In a motor overload relay a screw clamps bare stranded cables of 10 to 25 mm² into a copper trough. This part lies between screw and cable.

- Trough: radius 6.5 mm, 9.4 mm wide, running front to back. The cable enters from the front.
- Screw: M6, upright over the trough's middle line, tightened to 4 N m. It ends in a 3.2 mm neck, 2 mm long, below a shoulder that tapers out to 6 mm. It must lift the part as well as press it.
- The underside travels from 7.3 mm down to 0.6 mm above the trough's bottom. The smallest cable must still be gripped.
- The part must not turn with the screw. Walls stand 4.85 mm to either side of the screw's axis.
- Room along the trough: 6 mm in front of the axis, 6.3 mm behind.
- Closed panel, -25 to +40 °C.
- 300,000 a year; cost matters.

The screw presses with 4 N m / (0.2 × 6 mm) = 3.3 kN, and the grip must reach down to 10 mm². A flat plate 9.2 mm wide would land on the trough's sides 1.9 mm above its bottom. That leaves a hollow of 12 mm², more than the copper in the smallest cable. So the plate is a shoe curved to 6.3 mm radius, which follows the trough and closes to about 9.2 × 0.65 = 6 mm².

It is stamped from 1.5 mm DC01 steel and zinc-plated. The curve also stiffens it lengthwise. At 9.2 × 10 mm it slides between the walls with 0.25 mm on each side and cannot turn.

The front edge turns up with an outer radius of 2.5 mm, so that strands slide under it instead of butting against it. Grooves across the underside bite into the copper. The screw's neck passes through a 3.4 mm hole and is spread into a 4.8 mm countersink, where it stays above the underside's lowest line. It is not sunk all round, though: its end is flat, while 2.1 mm to either side the curved underside lies 6.3 - √(6.3² - 2.1²) = 0.36 mm higher. There the rivet's rim stands out by some 0.3 mm and rubs on the strands as the screw turns. It still clears the trough at the bottom of the travel, by about 0.25 mm.

The part in OpenSCAD (millimetres):

```openscad
// Pressure plate. The screw's neck is riveted into its countersink.

$fn = 96;

LIP_R = 1;
PLATE_T = 1.5;
PLATE_R = 6.3;
PLATE_HALF = 4.6;
PLATE_Y = [-5.5, 4.5];
PLATE_HOLE = 3.4;
PLATE_SINK = 4.8;

eps = 0.01;

function arc(middle, r, from, to, steps = 24) =
    [for (i = [0:steps])
        let (a = from + (to - from) * i / steps)
        middle + r * [cos(a), sin(a)]];

// The section of a bent strip, with its nose turned up around the knee.
module strip(rear, rise, knee, radius) {
    polygon(concat(
        [[knee.x - radius, rise]],
        arc(knee, radius, 180, 270),
        [[rear, 0], [rear, PLATE_T]],
        arc(knee, LIP_R, 270, 180),
        [[knee.x - LIP_R, rise]]
    ));
}

// The pressure plate's ribbed section with its upturned nose, revolved to the curve of the trough.
module shoe(rear, rise) {
    radius = LIP_R + PLATE_T;
    knee = [PLATE_Y[0] + radius, radius];

    translate([0, 0, PLATE_R])
        rotate([-90, 0, 0])
            rotate_extrude()
                translate([PLATE_R, 0])
                    rotate(90)
                        difference() {
                            strip(rear, rise, knee, radius);
                            for (a = [195, 211, 227, 243, 259])
                                translate(knee + (radius - 0.18) * [cos(a), sin(a)] - [1, 1])
                                    square(1);
                            for (y = [2.8, 3.8])
                                translate([y, 0])
                                    circle(0.25, $fn = 4);
                        }
}

// Countersunk from below, at 90 degrees.
module rivet_hole() {
    translate([0, 0, -eps]) {
        cylinder(h = 4, r = PLATE_HOLE / 2);
        cylinder(h = PLATE_SINK / 2 + eps, r1 = PLATE_SINK / 2 + eps, r2 = 0);
    }
}

difference() {
    intersection() {
        shoe(PLATE_Y[1], 3);
        translate([-PLATE_HALF, -6, -1])
            cube([2 * PLATE_HALF, 12, 5]);
    }
    rivet_hole();
}
```
